- What it closes: the end of a welded box beam, 4.5 m long, that carries a machine's saddle.
- Datum: the centre of the box. The room inside is 480 wide and 700 high, between 10 mm plates.
- It must keep the box square at its end while the long seams are welded, and afterwards.
- A 3 mm sheet cover is screwed on outside with six M6 x 12 screws, at 215 to either side and at heights -320, 0 and +320.
- With the cover off, a fitter must be able to reach into the beam to guide cables.
- No direct load: the saddle stops short of it.
- 60 a year.

To hold the box square, the plate has to touch all four walls, so it is cut to the full 480 x 700 and welded in. The laser gives that outline and its square corners in one cut from S235, the same steel as the beam.

The cover decides the thickness. Its screws have 9 mm left after the 3 mm sheet, so an 8 mm plate gives a full M6 thread and needs no weld nuts. The threads lie 25 from the side edges and 30 from top and bottom.

A 260 hole in the middle lets an arm and a lamp in. It leaves 110 of plate at each side and 220 above and below, so the plate still braces all four corners. It also saves about 3 kg.

The part in CadQuery (millimetres):

```python
"""Beam end."""

import cadquery as cq


def grid(xs, ys):
    return [(x, y) for x in xs for y in ys]


def row(count, pitch):
    return [(k - (count - 1) / 2) * pitch for k in range(count)]


BEAM_H = 720
BEAM_D = 500
SKIN = 10
RIB_T = 8
DIAPHRAGM_HOLE = 260
END_COVER_SCREWS = grid(row(2, 430), row(3, 320))

holes = [(DIAPHRAGM_HOLE, [(0, 0)]), (6, END_COVER_SCREWS)]

piece = cq.Workplane("XY").rect(BEAM_D - 2 * SKIN, BEAM_H - 2 * SKIN)
for d, centres in holes:
    piece = piece.pushPoints(centres).circle(d / 2)

result = piece.extrude(RIB_T)
```
